Under each end of a drone's hull, a rack holds three payload rods. 80 racks a year.

Datum: hull centre, in the plane of the rods' axes, 16 mm below the hull; x outward, z up. The rods are 8 mm tubes at y = -92, 0 and 92, glued in. They stick out to x = 514 at most, and payloads need them free beyond x = 405.

Rubber mounts, 15 mm across, keep the rack 10 mm below the hull, each with an M4 bolt through it. They must sit between x = 245 and 375, within 60 mm of the centre line.

Worst load: 88 N downward on one rod at x = 460. A camera with its bracket, 0.45 kg, hangs underneath on two M4 screws, put in from above at (280, ±20). At the nose, a 12 mm antenna hangs through at (357, -46). It meets rain and sun.

The load hangs outside the mounts, so the rack works as a lever. With mounts at x = 250 and 368, the front pair carries 88 x 210 / 118 = 157 N and the rear pair holds down 69 N. A shorter spacing would raise both.

Two beams at y = ±66 take the bending. With the load on the middle rod, each sees 88 x 92 / 2 = 4.0 N m at the front mounts. A section of 4 x 22 mm keeps that to about 12.5 MPa. On an outer rod the nearer beam takes about 1.2 times the whole load, and 30 MPa, which PA12 still bears. Toward the rear, where the moment fades, the beams taper to 12 mm.

Cross bars at x = 335 and 394 hold each rod in two bosses, 59 mm apart, so the glue resists tilting as a couple. The 8.3 mm bores leave 0.15 mm for it. The rear bar is a channel with 1.5 mm walls, solid only at the camera's screws. The antenna passes between the bars. Sintering makes the whole frame in one piece, without tooling.

The model, in CadQuery:

```python
"""Rack."""

import math
import cadquery as cq

CLEAR = {3: 3.4, 4: 4.5, 5: 5.5, 6: 6.6}                                # ISO 273 medium
GLUE = 0.15
BOBBIN_D = 15
ROD_D = 8
ROD_YS = (-92, 0, 92)
ROD_START = 326
RACK_BARS, RACK_H, RACK_BAR_W = (280, 335, 394), 12, 10
RACK_MOUNTS = [(x, s * 57) for x in (250, 368) for s in (1, -1)]
BEAM_Y, BEAM_T, BEAM_H = 66, 4, 22                                      # deepest at the front mounts
BAR_WALL = 1.5                                                          # the back bar is a channel, open below
HANGER_SCREW_Y = 20

back, middle, front = RACK_BARS
(rear, _), (fore, mount_y), top = RACK_MOUNTS[0], RACK_MOUNTS[-1], RACK_H / 2
hangers = [(back, HANGER_SCREW_Y), (back, -HANGER_SCREW_Y)]

body = (
    cq.Workplane("XY")
    .pushPoints([(front, 0), (middle, 0)])
    .box(RACK_BAR_W, 2 * ROD_YS[-1], RACK_H)
    .union(cq.Workplane("XY").center(back, 0).box(RACK_BAR_W, 2 * BEAM_Y, RACK_H))
)
for s in (1, -1):
    dx, dy = (front - middle) / 2, s * 6
    body = body.union(
        cq.Workplane("XY")
        .center((middle + front) / 2, s * 18)
        .slot2D(2 * math.hypot(dx, dy) + 5, 5, math.degrees(math.atan2(dy, dx)))
        .extrude(top, both=True)
    )
for x, y in RACK_MOUNTS:
    reach = BEAM_Y - abs(y)
    body = body.union(
        cq.Workplane("XY").center(x, y).circle(BOBBIN_D / 2).extrude(top, both=True)
    ).union(
        cq.Workplane("XY")
        .center(x, y + math.copysign(reach / 2, y))
        .box(BOBBIN_D, reach, RACK_H)
    )

channel = (
    cq.Workplane("XY", origin=(back, 0, -top))
    .rect(RACK_BAR_W - 2 * BAR_WALL, 2 * BEAM_Y - BEAM_T)
    .extrude(RACK_H - BAR_WALL)
    .cut(
        cq.Workplane("XY")
        .pushPoints(hangers)
        .box(RACK_BAR_W, RACK_BAR_W, 2 * RACK_H)
    )
)
body = body.cut(channel)

start, end = rear - BOBBIN_D / 2, front + RACK_BAR_W / 2
for y in (-BEAM_Y, BEAM_Y):
    body = body.union(
        cq.Workplane("XZ", origin=(0, y, 0))
        .polyline([
            (start, top), (start, -top), (back, -top), (middle, top - BEAM_H),
            (fore + BOBBIN_D / 2, top - BEAM_H), (end, -top), (end, top),
        ])
        .close()
        .extrude(BEAM_T / 2, both=True)
    )

rods = [(y, 0) for y in ROD_YS]
for x in (middle, front):
    body = body.union(
        cq.Workplane("YZ", origin=(x, 0, 0))
        .pushPoints(rods)
        .circle(RACK_H / 2 + 0.5)
        .extrude(11, both=True)
    )
body = body.cut(
    cq.Workplane("YZ", origin=(ROD_START, 0, 0))
    .pushPoints(rods)
    .circle(ROD_D / 2 + GLUE)
    .extrude(100)
)

result = body.cut(
    cq.Workplane("XY", origin=(0, 0, -top))
    .pushPoints(RACK_MOUNTS + hangers)
    .circle(CLEAR[4] / 2)
    .extrude(RACK_H)
)
```
